Forty of these form the fixed teeth of a cycloidal reducer, 200,000 a year in all. Each lies loose in a ground groove of 9.00 mm diameter in an iron housing, between two bearing rings 33 mm apart, and must turn in it when two hardened lobed discs, side by side along it, press in turn on its open side, yet add only a few microns of play. Contact pressure is estimated at 1,170 MPa in running and 1,740 MPa at starts, in grease, and the pins are slid in endways, between groove and lobe.

A plain cylinder does everything asked here, and at 200,000 a year it can be made like a bearing roller: cold-headed from wire, through-hardened and ground. 100Cr6 at about 61 HRC suits the contact pressure, and hardening right through leaves no soft layer under the surface.

The diameter is 8.996 mm, so the pin has 0.004 mm in its groove and can turn. Grooves and discs vary by microns too. The pins are therefore sorted into grades 0.002 mm apart and picked to suit each housing, which is easier than holding every groove to a tighter size.

The length is 32.8 mm. That leaves 0.2 mm between the rings, so they can't pinch the pin and stop it turning. Chamfers of 0.4 mm at both ends lead it in and make it the same either way round.

The part in OpenSCAD (millimetres):

```openscad
// Ring pin.

$fn = 96;

PIN_D = 9;
PIN_PLAY = 0.004;  // pins are graded in steps of 0.002 to suit the case and its pair of discs; one grade is drawn
LAND_BOTTOM = 29;
LAND_TOP = 62;
END_PLAY = 0.2;  // the pin's, in all, between the two bearing rings
PIN_LENGTH = LAND_TOP - LAND_BOTTOM - END_PLAY;
PIN_CHAMFER = 0.4;

module half_section(r, length, chamfer) {
    polygon([
        [0, 0],
        [r - chamfer, 0],
        [r, chamfer],
        [r, length - chamfer],
        [r - chamfer, length],
        [0, length]
    ]);
}

rotate_extrude()
    half_section((PIN_D - PIN_PLAY) / 2, PIN_LENGTH, PIN_CHAMFER);
```
